Two rocking arms, one on each side of a towing robot, turn on a common cross shaft. Design the shaft. All positions are from the robot's middle and mirror to the other side.

- Bearing blocks under the deck: bore 20 mm, from 94.3 to 148.3 mm. A set screw in each grips the shaft. Something has to fix their distance while they are bolted on.
- Arms: from 150 to 176 mm, with 20 mm polymer bushes whose 1.5 mm flanges stand out on both faces. They want 0.2 mm of end play on each side.
- The tyre's inner face is at 185 mm and covers the shaft's end.

An arm swings 5 degrees each way. It bends the shaft with about 30 Nm at the block's outer face, and with twice that at a threshold. Technicians must be able to slide an arm off sideways. The shaft sits 50 mm above floors that are mopped. 150 a year.

One continuous bar lets the two arms' bending moments meet inside the shaft. It is 303 stainless, which turns well and stands mop water without grease.

The middle stays at 22 mm, and both ends are turned to 19.96 mm to run in the 20 mm bores. The shoulders this leaves, at 94.3 mm, set the distance between the blocks.

At the block's outer face, 60 Nm gives 60,000 / (π × 19.96³ / 32) = 77 MPa, well below the steel's yield.

Each arm is kept on by an E-clip in a groove 15 mm across and 1.55 mm wide. The groove starts at 177.7 mm: the arm's face, plus 1.5 mm of flange and 0.2 mm of play. The tyre hides the clip, so the wheel comes off first. Then the clip comes off with pliers, and the arm follows. The groove lies outside the arm, where there is no bending.

The ends stop at 182.75 mm, 2.25 mm short of the tyre, with a 1 mm chamfer to lead the bushes on.

CAD program (CadQuery, mm):

```python
"""Pivot shaft."""

import cadquery as cq

ARM_X = 150
ARM_T = 26
PIVOT_D = 20
PIVOT_FLANGE = (30, 1.5)
PIVOT_PLAY = 0.2
PIVOT_BAR = 22
PIVOT_BLOCK_L = 54
PIVOT_BLOCK_X = ARM_X - PIVOT_FLANGE[1] - PIVOT_PLAY - PIVOT_BLOCK_L


def half_section(*points):
    """A profile (radius, z) to revolve about z."""
    return cq.Workplane("XZ").polyline(points).close()


SHAFT_GROOVE = (15, ARM_X + ARM_T + PIVOT_FLANGE[1] + PIVOT_PLAY, 1.55)  # DIN 6799: diameter, place, width

r, (groove, start, width) = PIVOT_D / 2 - 0.02, SHAFT_GROOVE
end = start + width + 3.5
half = [
    (PIVOT_BAR / 2, PIVOT_BLOCK_X),
    (r, PIVOT_BLOCK_X),
    (r, start),
    (groove / 2, start),
    (groove / 2, start + width),
    (r, start + width),
    (r, end - 1),
    (r - 1, end),
    (0, end),
]

result = half_section(*[(x, -z) for x, z in half[::-1]], *half).revolve(360, (0, 0), (0, 1))
```
